A tracked carrier's welded hull needs its floor and rear wall. Datum: x forward from the swivel axis, y from the centre line, z up from the belly.

- Side plates stand 390 apart inside; they are welded on.
- The floor ends at x 525. The rear face is at x -560, and its top edge at z 263 meets a cover.
- A rear panel is screwed on with M5 at y ±84, z 174 and 234. Its switches need an opening over y ±70, z 180 to 253.
- Units stand on the floor with M4 screws at (x, y): (-370 and -306, -161 and 45), (-338, 63 and 161), (±52, ±92).
- A towing eye is welded to the rear wall at z 27 to 35 and braced to the floor. It pulls 8.5 kN backward.
- Bulkheads at x -200 and 98 part the floor into three bays; any water must get out of each.
- Wet, gritty sites. 150 a year.

Floor and rear wall meet where water collects and where the towing eye pulls. I make them from one S355 plate with a single bend, so no seam lies in that corner. The plate is laser-cut, with an inside bend radius of 8.

It is 5 mm thick. That gives an M5 screw six turns and an M4 seven, so panel and units need no nuts. Across the 390 floor the tow adds only 8,500 / (390 x 5) = 4.4 MPa, once the brace has led it in.

The rear opening is 150 x 85 with 8 mm corners. It clears the switches and leaves a flat rim for the panel. All holes stay outside the bend, so they can be cut in the flat and remain round.

Six 8 mm drains lie at y ±184, beside the walls: one pair at x -520, one at 0 and one at 485, so each bay has its own.

CAD program (CadQuery, mm):

```python
"""Hull pan. Floor and rear wall in one piece; z = 0 is the belly."""

import cadquery as cq

SIDES = (1, -1)  # left, right
HULL_T, HULL_R = 5, 8
HULL_Y = 200
HULL_IN = HULL_Y - HULL_T
HULL_REAR = -560
BELLY_Z = 66
RIM_Z = 329
FLOOR_FRONT = 525
DRAINS, DRAIN_D = [(x, s * 184) for x in (-520, 0, 485) for s in SIDES], 8
GUARD_SCREWS = [(y, z) for y in (-84, 84) for z in (240, 300)]
REAR_WINDOW = (150, 236, 321)  # width, sill, lintel
CHARGER_AT = (-338, -58)
CHARGER_FEET = [(x, y) for x in (-32, 32) for y in (-103, 103)]
RECEIVER_AT = (-338, 112)
RECEIVER_FEET = [(0, -49), (0, 49)]
CHOPPER_FEET = [(x, y) for x in (-92, 92) for y in (-52, 52)]


def shifted(points, at):
    return [(at[0] + x, at[1] + y) for x, y in points]


FLOOR_TAPS = shifted(CHARGER_FEET, CHARGER_AT) + shifted(RECEIVER_FEET, RECEIVER_AT) + [(y, -x) for x, y in CHOPPER_FEET]

bend, top = HULL_T + HULL_R, RIM_Z - BELLY_Z
pan = (
    cq.Workplane("XZ")
    .moveTo(FLOOR_FRONT, 0)
    .lineTo(HULL_REAR + bend, 0)
    .tangentArcPoint((HULL_REAR, bend), relative=False)
    .lineTo(HULL_REAR, top)
    .lineTo(HULL_REAR + HULL_T, top)
    .lineTo(HULL_REAR + HULL_T, bend)
    .tangentArcPoint((HULL_REAR + bend, HULL_T), relative=False)
    .lineTo(FLOOR_FRONT, HULL_T)
    .close()
    .extrude(HULL_IN, both=True)
)

width, sill, lintel = REAR_WINDOW
window = (
    cq.Workplane("YZ", origin=(HULL_REAR, 0, (sill + lintel) / 2 - BELLY_Z))
    .placeSketch(cq.Sketch().rect(width, lintel - sill).vertices().fillet(8))
    .extrude(HULL_T)
)
guard_taps = (
    cq.Workplane("YZ", origin=(HULL_REAR, 0, -BELLY_Z))
    .pushPoints(GUARD_SCREWS)
    .circle(5 / 2)  # tapped M5
    .extrude(HULL_T)
)
floor_taps = cq.Workplane("XY").pushPoints(FLOOR_TAPS).circle(4 / 2).extrude(HULL_T)  # tapped M4
drains = cq.Workplane("XY").pushPoints(DRAINS).circle(DRAIN_D / 2).extrude(HULL_T)

result = pan.cut(window).cut(guard_taps).cut(floor_taps).cut(drains)
```
